This open body carries a rack server's pieces, 20 kg with all drives; x from the posts, y from the centre, z from the underside. Its floor takes 4.2 mm standoffs at x/y 229/178, 229/−187, 267.5/60, 267.5/−141, 456/139, 422/−62, 443/−185.5, 539/56, 663/−32.5, 662/−160, 444/183.5, 230.5/9, 268/±209.5, 393/±209.5, 420.5/42.5, 466/−40.5, 195.5/±33.5, 195.5/±185.5, 132/141.6, 132/127.6, 132/−82.6, 132/−96.6, and flush 3.2 mm rivets at x 7.5 and 92.5 with y ±188.9, 119.8, 33.8, −52.2 and −138.2, 152/±10, 201/±10, 577/65.5, 587/65.5, 623/65.5, 654/65.5, 667/65.5, 677/50, 677/−10, 677/−130, 677/−200, 578.5/−32, 596.5/−32, a 5x1 mm toe at 679/142.5, and a supply blank's 3.4 mm peg at 656/107.5. Its walls, 435 mm apart outside and 685 mm long, take 4 mm studs at z 30, x 70, 250, 440, 610, rivets at x/z 14/21, 14/65, 32/43, 676/55, 8 mm cable grommets at 124/57 and a 2.4 mm backplane's ends at x 112.5; a cover at z 85.1 is riveted at x 7.5, 50, 92.5, y ±211; 50,000 a year.

Floor and walls are one U of 1 mm galvanised steel, so no seam has to carry the 20 kg. At 50,000 a year it is stamped from coil and bent.

- **Flush underside:** each floor rivet gets a 120-degree countersink, 5.7 mm wide. It is 0.7 mm deep and so stays within the sheet.
- **Floor:** beads 1.5 mm high, pressed across it behind the backplane, stiffen it without thicker sheet.
- **Backplane:** tabs lanced from the walls hold its ends. One on each side stands in front and takes the pull forward; two stand behind and take the push of the drives. They leave 2.8 mm, so a board 10% too thick still enters.
- **Cover:** at the front the walls turn inward as flanges whose tops lie at 85.1 mm, under the cover's rivets. Behind them the walls end at 84 mm.
- **Standoffs and studs:** they are clinched into plain round holes, since 1 mm of steel is too thin for a useful thread.

The part in CadQuery (millimetres):

```python
"""Tub."""

import cadquery as cq

T = 1.0  # sheet
WIDTH, HEIGHT, DEPTH = 447, 86.1, 685
MID = HEIGHT / 2
WALL, WALL_TOP = 216.5, 84  # inside face of the side walls
SIDES = (1, -1)
RIVET_HOLE = 3.3
VENT, VENT_PITCH = 4.5, 6
RAIL_STUDS = [(x, s) for s in SIDES for x in (70, 250, 440, 610)]
RAIL_STUD_Z = 30  # the rack rail passes under the ear cables
CLINCH_HOLE = 4
EAR_Y = WALL + T
EAR_RIVETS = [(14, -22), (14, 22), (32, 0)]
GROUP, LANE = 86, 16.9
LANES = [g * GROUP + k * LANE for g in range(-2, 3) for k in range(-2, 3)]
COVER_L = 101
CAGE_RIVET_X = (7.5, 92.5)
CAGE_RIVETS = [(x, y) for x in CAGE_RIVET_X for y in LANES[5::5]]
EDGE_RIVETS = [(x, s * 211) for s in SIDES for x in (7.5, 50, 92.5)]
END_DIMPLES = [(x, s * LANES[-2]) for x in CAGE_RIVET_X for s in SIDES]  # carry the outer bays, and are riveted to the floor
BACKPLANE_X = 112.5
BACKPLANE_T = 2.4
HOOKS, HOOK_H, HOOK_RISE = (36, 68), 4, 3
BACKPLANE_SEAT = (BACKPLANE_X - 0.1, BACKPLANE_X + BACKPLANE_T + 0.3)  # takes a board 10% over its thickness
WINDOW_Y = 5.4
LATCH_NOSE = 9
BACKPLANE_LATCHES = [LANES[k] + WINDOW_Y - LATCH_NOSE for k in (20, 7)]
LATCH_SCREWS = [(132, -7), (132, 7)]
EAR_CABLE_HOLE = (124, 57)
FAN_L = 38
FAN_X = 176.5
PAIR_Y = 109.5
FAN_MID = FAN_X + FAN_L / 2
FAN_SCREWS = [(FAN_MID, s * 76) for s in SIDES]
LOW_STANDOFFS = [(x, y + s * PAIR_Y) for s in SIDES for x, y in FAN_SCREWS] + [(x, y + v) for v in BACKPLANE_LATCHES for x, y in LATCH_SCREWS]
CENTRE_RIVETS = [(x, s * 10) for x in (152, 201) for s in SIDES]
BOARD_SCREWS = [(229, 178), (229, -187), (267.5, 60), (267.5, -141), (456, 139), (422, -62), (443, -185.5), (539, 56), (663, -32.5), (662, -160), (444, 183.5)]
KNOB = (230.5, 9)
HOLDER_X = 330.5
HOLDER_Y = 209.5
HOLDER_SCREW = 62.5
HOLDER_SCREWS = [(HOLDER_X + a * HOLDER_SCREW, s * HOLDER_Y) for s in SIDES for a in SIDES]
RAID_SCREWS = [(420.5, 42.5), (466, -40.5)]
STANDOFFS = [*BOARD_SCREWS, KNOB, *HOLDER_SCREWS, *RAID_SCREWS]
PSU_Y = (177.5, 107.5)
PSU_BARB = (665, 674)
CAGE_X = (501, 683)
SEAT_X, SEAT_Y = (PSU_BARB[1] + 0.9, CAGE_X[1]), sum(PSU_Y) / 2  # the post between the bays, on which a second supply latches
SEAT_TOE = (sum(SEAT_X) / 2, 5)  # its middle and length, in a slot of the floor
CAGE_FOOT_RIVETS = [(x, 65.5) for x in (577, 587, 623, 654, 667)]
BLANK_PEG_X = 656
REAR_RIVETS, REAR_SIDE_RIVET = [(677, y) for y in (50, -10, -130, -200)], (676, 55)
CARD_LATCH = (587.5, -22)
CARD_LATCH_RIVETS = [(-9, -10), (9, -10)]


def emboss(body, x, y, l, w, r, h):
    """Press a bead up out of the floor, long in y; l, w and r are those of its top."""
    outline = cq.Sketch().rect(w + 2 * h, l + 2 * h).vertices().fillet(r + h)
    rise = cq.Workplane("XY", origin=(x, y, T)).placeSketch(outline).extrude(h, taper=45)
    return body.union(rise).cut(rise.translate((0, 0, -T)))


def lance(body, x, z, l, w, way):
    """Bend a tab inward from each side wall; its opening lies from x toward way."""
    opening = (
        cq.Workplane("XY", origin=(x, WALL, z - w / 2))
        .moveTo(way * l, T)
        .lineTo(way * l, 0)
        .lineTo(way * T / 2, 0)
        .lineTo(way * T / 2, T / 2)
        .tangentArcPoint((-way * T / 2, T / 2))
        .close()
        .extrude(w)
    )
    reach = l - T / 2
    tab = cq.Workplane("XY", origin=(x, WALL - reach / 2, z)).box(T, reach, w)
    return body.cut(opening).cut(opening.mirror("XZ")).union(tab).union(tab.mirror("XZ"))


RIVET_SEAT = (RIVET_HOLE, 5.7, 120)  # hole, countersink, cone angle
FLOOR_RIVETS = [(x, -y) for x, y in CAGE_RIVETS + END_DIMPLES] + CENTRE_RIVETS + CAGE_FOOT_RIVETS + REAR_RIVETS
LATCH_FEET = [(CARD_LATCH[0] + u, CARD_LATCH[1] + v) for u, v in CARD_LATCH_RIVETS]

# floor and side walls
tub = (
    cq.Workplane("YZ")
    .moveTo(-EAR_Y, WALL_TOP)
    .lineTo(-EAR_Y, 2 * T)
    .tangentArcPoint((2 * T, -2 * T))
    .lineTo(EAR_Y - 2 * T, 0)
    .tangentArcPoint((2 * T, 2 * T))
    .lineTo(EAR_Y, WALL_TOP)
    .lineTo(WALL, WALL_TOP)
    .lineTo(WALL, 2 * T)
    .tangentArcPoint((-T, -T))
    .lineTo(-WALL + T, T)
    .tangentArcPoint((-T, T))
    .lineTo(-WALL, WALL_TOP)
    .close()
    .extrude(DEPTH)
)
tub = tub.cut(
    cq.Workplane("XY", origin=(0, 0, WALL_TOP - 3))
    .box(COVER_L + 1, WIDTH, HEIGHT - WALL_TOP + 3, centered=(False, True, False))
)

# flanges under the cage cover
flange_top = HEIGHT - T
flange = (
    cq.Workplane("YZ")
    .moveTo(EAR_Y, WALL_TOP - 5)
    .lineTo(EAR_Y, flange_top - 2 * T)
    .tangentArcPoint((-2 * T, 2 * T))
    .lineTo(205, flange_top)
    .lineTo(205, flange_top - T)
    .lineTo(WALL - T, flange_top - T)
    .tangentArcPoint((T, -T))
    .lineTo(WALL, WALL_TOP - 5)
    .close()
    .extrude(COVER_L - 2)
)
tub = tub.union(flange).union(flange.mirror("XZ"))
tub = tub.cut(cq.Workplane("XY", origin=(0, 0, HEIGHT)).pushPoints(EDGE_RIVETS).circle(RIVET_HOLE / 2).extrude(-3))

# floor holes
tub = tub.cut(cq.Workplane("XY").pushPoints(STANDOFFS + LOW_STANDOFFS).circle(4.2 / 2).extrude(T))
tub = tub.cut(cq.Workplane("XY").pushPoints([(BLANK_PEG_X, PSU_Y[1])]).circle(4.4 / 2).extrude(T))
tub = tub.cut(cq.Workplane("XY").pushPoints([(SEAT_TOE[0], SEAT_Y)]).rect(SEAT_TOE[1] + 0.4, T + 0.4).extrude(T))

# wall holes
across = cq.Workplane("XZ", origin=(0, WIDTH / 2, 0))
tub = tub.cut(across.pushPoints([(x, RAIL_STUD_Z) for x, s in RAIL_STUDS if s > 0]).circle(CLINCH_HOLE / 2).extrude(WIDTH))
tub = tub.cut(
    cq.Workplane("XZ", origin=(0, WIDTH / 2, 0)).pushPoints([EAR_CABLE_HOLE]).circle(8 / 2).extrude(WIDTH)
)
tub = tub.cut(
    cq.Workplane("XZ", origin=(643, -WALL, 48))
    .rarray(VENT_PITCH, VENT_PITCH, 6, 3)
    .rect(VENT, VENT)
    .extrude(T)
)

# rivet seats, sunk from under the floor, from inside the ears' rivets and from outside at the rear
tub = (
    tub.copyWorkplane(cq.Workplane("YX"))
    .pushPoints([(y, x) for x, y in FLOOR_RIVETS + LATCH_FEET])
    .cskHole(*RIVET_SEAT, depth=T)
)
for s in SIDES:
    inside = cq.Plane((0, s * WALL, MID), (1, 0, 0), (0, -s, 0))
    tub = tub.copyWorkplane(cq.Workplane(inside)).pushPoints(EAR_RIVETS).cskHole(*RIVET_SEAT, depth=T)
    outside = cq.Plane((REAR_SIDE_RIVET[0], s * EAR_Y, REAR_SIDE_RIVET[1]), (1, 0, 0), (0, s, 0))
    tub = tub.copyWorkplane(cq.Workplane(outside)).pushPoints([(0, 0)]).cskHole(*RIVET_SEAT, depth=T)

for s in SIDES:  # stiffening beads
    tub = emboss(tub, 146, s * 104, l=150, w=4, r=1.5, h=1.5)
tub = emboss(tub, 575, 22, l=62, w=8, r=3, h=1)

# The backplane's ends lie between these tabs: one in front takes the push of the plugs, two behind that of the drives
tub = lance(tub, BACKPLANE_SEAT[0] - T / 2, 17, l=7, w=8, way=-1)
for z in HOOKS:
    tub = lance(tub, BACKPLANE_SEAT[1] + T / 2, z + (HOOK_RISE - HOOK_H) / 2, l=5, w=HOOK_H + HOOK_RISE, way=1)

result = tub
```
